In the pelvis of a walking robot, two idler gears turn side by side on one fixed pin, one for each hip. Measured from the robot's middle plane, each gear's load acts 7.5 mm out, through a drawn-cup needle bearing of 20 x 26 x 12 mm that has no inner ring. The two pelvis halves hold the pin in 20 mm bores that begin 15.5 mm out, and their outer faces lie 24 mm out. At full hip torque each gear presses on the pin with up to 7 kN, and both may press the same way. The gears swing to and fro in grease. We need 50 pins a year.

The needles run straight on this pin, so its surface has to be a bearing race: hard, round and smooth. I turn it from 16MnCr5, case-harden it and grind the outside to 20 mm. The core stays tough under shock from the legs.

A length of 44 mm gives 6.5 mm of seat in each pelvis half. With both gears pressing the same way, each seat takes 7 kN about 11 mm from the gear's load, a bending moment of 79 N m. A 12 mm bore leaves a section modulus of 684 mm³, so the stress is 115 MPa. The bore takes away 36 % of the weight but only 13 % of the bending strength.

One diameter from end to end lets the pin be ground in one pass, and lets both gears slide on from one end. The 0.5 mm chamfers lead it into its seats and into the needles.

CAD program (CadQuery, mm):

```python
"""Idler pin. Both hips' idlers run on it; it lies in both halves of the pelvis."""

import cadquery as cq

LEAD = 0.5  # lead-in chamfer
NEEDLE_BEARING = (20, 26, 12)  # HK 2012

IDLER_PIN = (12, 44)

(inside, length), d = IDLER_PIN, NEEDLE_BEARING[0]
pin = (
    cq.Workplane("XY")
    .cylinder(length, d / 2)
    .edges("%CIRCLE")
    .chamfer(LEAD)
    .faces(">Z")
    .workplane(origin=(0, 0, 0))
    .hole(inside)
    .edges("%CIRCLE")
    .edges(cq.selectors.RadiusNthSelector(0))
    .chamfer(0.3)
)

result = pin
```
